- Houses the rechargeable cell of a data logger on a rover's deck and carries the logger's lid, with the circuit boards on top of it.
- Datum: centre of the box's underside; x along the rover, y across, z up.
- Cell: 37 x 30 x 5 mm, long side along x, stuck down with 1 mm foam tape. Its two thin wires leave at the rear end and turn up through a window in the middle of the lid.
- Lid: 64 x 47 mm, corner radius 2.5 mm, with M3 threads in its underside at x ±25.5, y 0.
- M3 screws, 25 mm long, come from below through the 4 mm deck and must reach those threads by at least 3.5 mm.
- Free deck: x -32.5 to 40, y -27 to 25; a cable tie passes through the deck beyond that.
- Load: the lid and boards, under 0.1 kg, and the pull of the screws.
- Outdoors, dry weather, full sun.
- 40 a year.

The screws settle the height. Of their 25 mm, the deck takes 4 and the lid's thread 4, which leaves 17 mm for the box. Inside, the 2 mm floor, the tape and the cell take 8 mm, so 9 mm stays free above the cell for its wires to turn up to the window.

The outline follows the lid, 64 x 47 mm, and fits the free deck. With 2 mm walls the inside is 60 x 43 mm.

The two screws pass through 8 mm posts that rise to the lid, so tightening them presses on the posts and doesn't bend the lid down towards the cell. The posts merge into the end walls and leave 3 mm at each end of the cell.

It is an open tray with upright walls, so it prints in PETG on its floor without support. The screws clamp deck, box and lid together, and the box needs no threads of its own.

The model, in build123d:

```python
"""Logger box."""

from build123d import *

LEAD_IN = 0.5
BED_EDGE = 0.4  # chamfer on the edges that lie on the printer's bed
M3_CLEAR = 3.4
BOX_L = 64
BOX_W = 47
BOX_H = 17
BOX_WALL = 2
BOX_R = 2.5
BOX_POST_X, BOX_POST_D = 25.5, 8
DOWN = (Align.CENTER, Align.CENTER, Align.MAX)
CUT = Mode.SUBTRACT
X, Y, Z = Vector(1, 0, 0), Vector(0, 1, 0), Vector(0, 0, 1)


def facing(origin, z, x=None):
    """The place at origin whose z points along z."""
    return Plane(origin, x_dir=x or (Y if abs(z.X) > 0.9 else X), z_dir=z).location


def bore(origin, out, d, depth, lead=LEAD_IN):
    """A hole with a lead-in, into the face at origin that looks along out."""
    with Locations(facing(origin, out)):
        Cylinder(d / 2, depth, align=DOWN, mode=CUT)
        if lead:
            Cone(d / 2, d / 2 + lead, lead, align=DOWN, mode=CUT)


with BuildPart() as part:
    with BuildSketch():
        RectangleRounded(BOX_L, BOX_W, BOX_R)
    extrude(amount=BOX_H)
    chamfer(part.edges().group_by(Axis.Z)[0], BED_EDGE)
    with BuildSketch(Plane.XY.offset(BOX_WALL)):
        RectangleRounded(BOX_L - 2 * BOX_WALL, BOX_W - 2 * BOX_WALL, 1)
        with Locations(*[(end * (BOX_POST_X + BOX_POST_D / 2), 0) for end in (-1, 1)]):
            SlotOverall(2 * BOX_POST_D, BOX_POST_D, mode=CUT)
    extrude(amount=BOX_H, mode=CUT)
    for end in (-1, 1):
        bore((end * BOX_POST_X, 0, 0), -Z, M3_CLEAR, BOX_H, 0.3)

result = part.part
```
